On a drawer trolley a flat locking comb slides up and down behind a corner post. A small gas spring above it must stop a hand from lifting it too far. This piece holds the spring.

Datum: the post's top, at the trolley wall's outer face and front edge. x runs out from the wall, y to the rear.
- The steel post is 20 x 20 mm with 2 mm walls, x 0 to 20, y 0 to 20. The steel wall goes on upward beside it.
- The comb is 5 mm thick, y 20.5 to 25.5.
- The spring is a threaded body, M16 x 2, 50 mm long, upright at x 12, y 23, with its lower end level with the post's top. Its 6 mm pin presses down on the comb.
- The pin pushes back with 100 N.
- When the trolley is docked, a cabinet post stands at x 29.
- One per trolley, 100 a year.

The spring's axis lies 4.5 mm behind the post, so the post's own end cannot hold it. A plate on top of the post, reaching out over the comb, can.

It is cut by laser from 10 mm S235, which welds to both post and wall. At a pitch of 2 mm the thickness gives five turns of M16 thread, ample for 100 N; the tube's 2 mm wall would give one. The spring can be screwed up to set where the comb meets it, and gives up one turn of thread for each 2 mm. It cannot go lower than the post's top, as its body stands partly over the post's rear wall.

The plate is 24 x 37 mm. It starts flush with the wall's front edge and ends 12.5 mm behind the spring's axis, which leaves 4.5 mm of metal behind the thread and 4 mm at each side. At 24 mm from the wall it passes the cabinet post with 5 mm to spare. Corners are rounded to 2 mm. The thread is tapped after cutting, and it and the weldment's coating must be kept apart by masking.

The threaded hole is at y 24.5, which is 1.5 mm further to the rear than the brief has the spring. At y 23 the pin has no room beside the post: its radius is 3 mm and its axis lies 3 mm behind the post's rear face, so it touches that face, and paint or a small error in welding makes it rub or jam. A pin that sticks in its raised position no longer stops a hand. At y 24.5 it clears the post by 1.5 mm, and still bears on 4 mm of the comb's 5 mm thickness. The trolley's designer is asked to move the spring and its pin to y 24.5 in the assembly to match.

The model, in CadQuery:

```python
"""Post cap. The origin is over the comb's middle at the post's top, which is x 12, y 23 from the brief's datum."""

import cadquery as cq

SLIDE_FRONT = -476
WALL_POST_HIGH = 20
LOCK_T = 5
COMB_Y = SLIDE_FRONT + WALL_POST_HIGH + 0.5
CAP_T = 10
PLUNGER_Y = COMB_Y + LOCK_T / 2
PIN_ROOM = 1.5  # the spring stands so far behind the comb's middle, so that its pin clears the post
POST_CAP_TAP = 16

front = SLIDE_FRONT - PLUNGER_Y

result = (
    cq.Workplane("XY", origin=(0, front, 0))
    .box(24, 14 - front, CAP_T, centered=(True, False, False))
    .edges("|Z")
    .fillet(2)
    .faces(">Z")
    .workplane(origin=(0, PIN_ROOM, CAP_T))
    .hole(POST_CAP_TAP)
)
```
